Signal wires leave a swivel unit through a 12-pin panel plug, which this part must carry and seal against the housing's side. The plug has an M18 × 0.75 thread with an 8 mm tail and a 21 mm hexagon. The housing face is flat, 73 mm wide and 30 mm high. From its centre line and upper edge, the 13 mm wire opening is at x 12.5, 13.5 mm down, and M3 threads are at x −12.5 and 30.5, both 15.5 mm down. Plugs get knocked and pulled in use, and the joint must be watertight; 600 a year.

The plug's tail is 8 mm long and the wires need room to turn behind it, so the hood is 12 mm thick. The plug sits at x 14, close to the wire opening. One 19 × 1.5 mm O-ring in a 22 mm recess then surrounds both the plug hole and the opening.

The hood is 54 mm long and 28 mm high, which keeps it on the flat face. Its ends taper toward the two screws, 43 mm apart, so knocks on the plug act against a wide base. The M3 heads are countersunk. On the outer face a shallow 20.5 mm recess holds a thin O-ring under the plug's hexagon.

It is milled from 6061-T6 flat bar in two set-ups, which gives about 8 mm of M18 thread in solid metal. At 600 a year, a casting would need a tool and still have to be threaded and faced. It is anodised black.

The part in build123d (millimetres):

```python
"""Plug hood.

The origin is the middle of the back face, at x 9 on the housing and 15.5 mm below its upper edge; y runs up and z out from the housing.
"""

import math
from collections import namedtuple
from build123d import *

Z = Vector(0, 0, 1)
BOTH = (-1, 1)
COARSE = {2.5: 0.45, 3: 0.5, 4: 0.7, 5: 0.8, 6: 1.0, 8: 1.25}
DRILL_POINT = 140
SUNK_HEAD = 6.72  # ISO 10642 M3
Bore = namedtuple("Bore", "kind at way d depth lead pitch length", defaults=(0, 0, 0))


def drilled(at, way, d, depth, lead=0.0):
    return Bore("drilled", Vector(at), way.normalized(), d, depth, lead)


def recess(at, way, d, depth, lead=0.0):
    return Bore("recess", Vector(at), way, d, depth, lead)


def tapped(at, way, d, length, depth=None, pitch=None, lead=0.2):
    pitch = pitch or COARSE[d]
    return Bore("tapped", Vector(at), way, d, depth or length + 2.5 * pitch, lead, pitch, length)


def countersunk(at, way, depth):
    return drilled(at, way, 3.4, depth, (SUNK_HEAD - 3.4) / 2)


def core_of(hole):
    """The drill that goes first."""
    return round(hole.d - 0.2, 1) if hole.kind == "reamed" else round(hole.d - hole.pitch, 2)


def point_of(d, angle=DRILL_POINT):
    return d / 2 / math.tan(math.radians(angle / 2))


def facing(at, way, x_dir=None):
    """A place at a point, with z along way."""
    return Plane(origin=Vector(at), x_dir=x_dir, z_dir=way).location


def drill(holes, point=DRILL_POINT):
    """Cuts these holes out of the piece that is being built."""
    for h in holes:
        r, core = h.d / 2, core_of(h) / 2
        wall = [(r + h.lead, 0), (r, h.lead)] if h.lead else [(r, 0)]
        wall += [(r, h.length), (core, h.length)] if h.length else []
        tip = 0 if h.kind in ("recess", "seat") or h.d > 25 else point_of(2 * core, point)
        section = Wire.make_polygon([(x, 0, z) for x, z in [(0, 0), *wall, (core, h.depth), (0, h.depth + tip)]])
        add(facing(h.at, h.way) * Solid.revolve(Face(section), 360, Axis.Z), mode=Mode.SUBTRACT)


EDGE = 0.4
FACE_GROOVE = 1.15
THIN_GROOVE = (1.25, 0.8)  # width and depth for the 1 mm O-ring under the plug's hexagon
HOOD_X = 9
HOOD_LENGTH = 54
HOOD_HEIGHT = 28
HOOD_CREST = 27
HOOD_TIP = 3
HOOD_DEPTH = 12
HOOD_SCREW = 21.5
CONNECTOR_X, CONNECTOR_THREAD, CONNECTOR_PITCH = 14, 18, 0.75  # M18 x 0.75, the panel thread of an M16 plug
HOOD_PLUG = CONNECTOR_X - HOOD_X
HOOD_HOLES = [
    tapped((HOOD_PLUG, 0, HOOD_DEPTH), -Z, CONNECTOR_THREAD, 9, HOOD_DEPTH + 0.5, pitch=CONNECTOR_PITCH, lead=0),
    recess((HOOD_PLUG, 0, HOOD_DEPTH), -Z, CONNECTOR_THREAD + 2 * THIN_GROOVE[0], THIN_GROOVE[1]),
    *[countersunk((s * HOOD_SCREW, 0, HOOD_DEPTH), -Z, HOOD_DEPTH + 0.5) for s in BOTH],
    recess((HOOD_PLUG, 0, 0), Z, 22, FACE_GROOVE),
]


def hood_outline():
    quarter = [(HOOD_LENGTH / 2, HOOD_TIP / 2), (HOOD_CREST / 2, HOOD_HEIGHT / 2)]
    half = quarter + [(-x, y) for x, y in quarter[::-1]]
    with BuildSketch() as outline:
        Polygon(*half, *[(-x, -y) for x, y in half], align=None)
    return outline.sketch


outline = hood_outline()
with BuildPart() as hood:
    extrude(outline, HOOD_DEPTH)
    chamfer(hood.edges().group_by(Axis.Z)[-1], EDGE)
    drill(HOOD_HOLES)

result = hood.part
```
